A landing leg for a 6 kg drone is made of two plates, one on each side of a horizontal arm, and this is the plate in which all the leg's screws end. From the arm's axis, with x along the arm toward the foot and z up, it lies against clamp seats 15 mm to one side, where M3 screws pass at x ±20, z ±16 mm; near the ground it lies against its partner on the leg's midplane, joined by M3 screws at (103, −262) and (95.7, −244.5) mm, with the ground at z −269 mm. Touchdown puts 105 N upward on this plate's foot, the leg should hide little of the camera's view, and 3,000 are wanted yearly.

The foot is 103 mm off to one side, so the load tries to fold the leg. I draw a truss with 4 mm bars: two chords, a diagonal and a cross bar. It hides little of the view.

Moments about the trailing screw give the leading chord 105 × 123 / 38 = 340 N of compression over 149 mm. In 7075-T6, 3 mm thick, that chord buckles sideways at 287 N with pinned ends and 1,150 N with built-in ends. Its head is screwed flat to the seat and its lower end runs on into the truss, so it lies between the two. At 2 mm even built-in ends would give only 340 N.

The plate is routed flat, as a laser would leave fine cracks in the edges of 7075, then rolled to a gentle bow between 20 and 238 mm below the arm's axis, so it meets its partner without being sprung. The six press-nut holes are reamed to 4.4 mm after rolling. Ears of 4.5 mm radius surround the upper four.

The model, in CadQuery:

```python
"""Leg nut plate."""

from math import acos, atan2, cos, sin, tan
import cadquery as cq

LEG_T = 3
NUT_HOLE = 4.4
EAR_R = 4.5
CORNER_R = 1.2  # least inside corner, for a 2 mm router bit
CLAMP_PITCH = 32
CLAMP_H = 15
LEG_PITCH = 40
LEG_RAKE, LEG_DROP, FOOT_R = 103, 262, 7
LEG_BAR, LEG_SIDE_BAR, LEG_CORNER_R, LEG_GUSSET_R = 4, 6, 3.5, 10
CROSS_BAR_AT, FOOT_SOLID, FOOT_PITCH = 110, 25, 19  # up the leg from the lower of the foot's two screws
BOW_KNEES, BOW_R = (50, 208), 630  # depths at which the plate turns in, and upright again; it is rolled to this bow
HEIGHT = LEG_DROP + FOOT_R


def corners(face):
    """The vertices at which a face's outline has a kink."""
    ends = [(edge.positionAt(end), edge.tangentAt(end)) for edge in face.Edges() for end in (0, 1)]
    kinks = []
    for vertex in face.Vertices():
        ways = [way for at, way in ends if (at - vertex.Center()).Length < 0.001]
        if abs(ways[0].dot(ways[1])) < 0.9999:
            kinks.append(vertex)
    return kinks


def belt(*wheels):
    """A belt led anticlockwise round circles (x, y, radius); a negative radius is a hollow."""
    runs = []
    for (*a, ra), (*b, rb) in zip(wheels, wheels[1:] + wheels[:1]):
        span = cq.Vector(*b) - cq.Vector(*a)
        angle = atan2(span.y, span.x) - acos((ra - rb) / span.Length)
        out = cq.Vector(cos(angle), sin(angle))
        runs.append(cq.Edge.makeLine(cq.Vector(*a) + out * ra, cq.Vector(*b) + out * rb))
    bends = [
        cq.Edge.makeTangentArc(a.endPoint(), a.tangentAt(1), b.startPoint())
        for a, b in zip(runs, runs[1:] + runs[:1])
    ]
    return cq.Wire.assembleEdges([edge for pair in zip(runs, bends) for edge in pair])


def rounded(*points, inset=0):
    """A polygon whose corners (x, y, radius), listed anticlockwise, are rounded; inset moves its sides inward."""
    spots = [cq.Vector(x, y) for x, y, _ in points]
    wheels = []
    for k, (_, _, radius) in enumerate(points):
        back, ahead = (spots[k - 1] - spots[k]).normalized(), (spots[(k + 1) % len(spots)] - spots[k]).normalized()
        centre = spots[k] + (back + ahead).normalized() * ((radius + inset) / sin(back.getAngle(ahead) / 2))
        wheels.append((centre.x, centre.y, radius if ahead.cross(back).z > 0 else -radius))
    return belt(*wheels)


def slab(*wires):
    """A thin slab, its top at z = 0, inside each of these wires."""
    return cq.Workplane("XY").newObject(wires).toPending().extrude(-1)


def clamp_screws(stations):
    """Where the screws of clamps at these places along a boom stand."""
    return [(x, side * CLAMP_PITCH / 2) for x in stations for side in (-1, 1)]


def pair(pitch):
    return (-pitch / 2, pitch / 2)


LEG_SCREWS = clamp_screws(pair(LEG_PITCH))
FOOT = cq.Vector(LEG_RAKE, -LEG_DROP)
UP_LEG = (cq.Vector(0, -CLAMP_PITCH / 2) - FOOT).normalized()
FOOT_SCREWS = [FOOT, FOOT + UP_LEG * FOOT_PITCH]


def leg_truss(foot):
    """A leg plate seen from the side: a frame at the boom, two chords, a diagonal and a cross bar."""
    across = cq.Vector(UP_LEG.y, -UP_LEG.x)
    heads = [cq.Vector(x, -CLAMP_PITCH / 2) for x in pair(LEG_PITCH)]
    toes = [foot + across * side for side in pair(2 * FOOT_R - LEG_BAR)]

    def level(rise):
        """Where the trailing and the leading chord pass this far up the leg."""
        return [toe + (head - toe) * (rise / (head - toe).dot(UP_LEG)) for head, toe in zip(heads, toes)]

    knees, ankles = level(CROSS_BAR_AT), level(FOOT_SOLID)
    fields = [(heads[0], knees[1], heads[1]), (heads[0], knees[0], knees[1]), (knees[0], *ankles, knees[1])]
    windows = [
        rounded(*[(p.x, p.y, LEG_GUSSET_R if p is heads[1] else CORNER_R) for p in field], inset=LEG_BAR / 2)
        for field in fields
    ]
    outline = belt(*[(p.x, p.y, radius) for p, radius in ((heads[1], LEG_BAR / 2), (heads[0], LEG_BAR / 2), (foot, FOOT_R))])
    opening = (
        cq.Workplane("XY")
        .box(LEG_PITCH - LEG_SIDE_BAR, CLAMP_PITCH - LEG_BAR, 4)
        .edges("|Z")
        .fillet(LEG_CORNER_R)
    )
    truss = (
        slab(outline)
        .union(cq.Workplane("XY").rect(LEG_PITCH + LEG_SIDE_BAR, CLAMP_PITCH + LEG_BAR).extrude(-1))
        .cut(opening)
        .cut(slab(*windows))
        .union(cq.Workplane("XY").pushPoints(LEG_SCREWS).circle(EAR_R).extrude(-1))
    )
    face = truss.faces(">Z").val()
    return face.fillet2D(CORNER_R, corners(face))


side = -1
hole = NUT_HOLE

truss = (
    cq.Workplane("XY")
    .add(leg_truss(FOOT))
    .extrude(2 * CLAMP_H, both=True)
    .rotate((0, 0, 0), (1, 0, 0), 90)
)
top, foot = side * (CLAMP_H + LEG_T / 2), side * LEG_T / 2

# the bow's tangent points lie this far from its knees
bend = atan2(foot - top, BOW_KNEES[1] - BOW_KNEES[0])
reach = BOW_R * tan(bend / 2)
dy, dz = reach * sin(bend), reach * cos(bend)

plate = (
    cq.Workplane("YZ")
    .moveTo(top, 2 * CLAMP_H)
    .lineTo(top, -BOW_KNEES[0] + reach)
    .tangentArcPoint((top + dy, -BOW_KNEES[0] - dz), relative=False)
    .lineTo(foot - dy, -BOW_KNEES[1] + dz)
    .tangentArcPoint((foot, -BOW_KNEES[1] - reach), relative=False)
    .lineTo(foot, -HEIGHT - FOOT_R)
    .wire()
    .offset2D(LEG_T / 2)
    .extrude(2 * LEG_RAKE, both=True)
    .intersect(truss)
)
holes = (
    cq.Workplane("XZ")
    .pushPoints([*LEG_SCREWS, *[(p.x, p.y) for p in FOOT_SCREWS]])
    .circle(hole / 2)
    .extrude(2 * CLAMP_H, both=True)
)

result = plate.cut(holes)
```
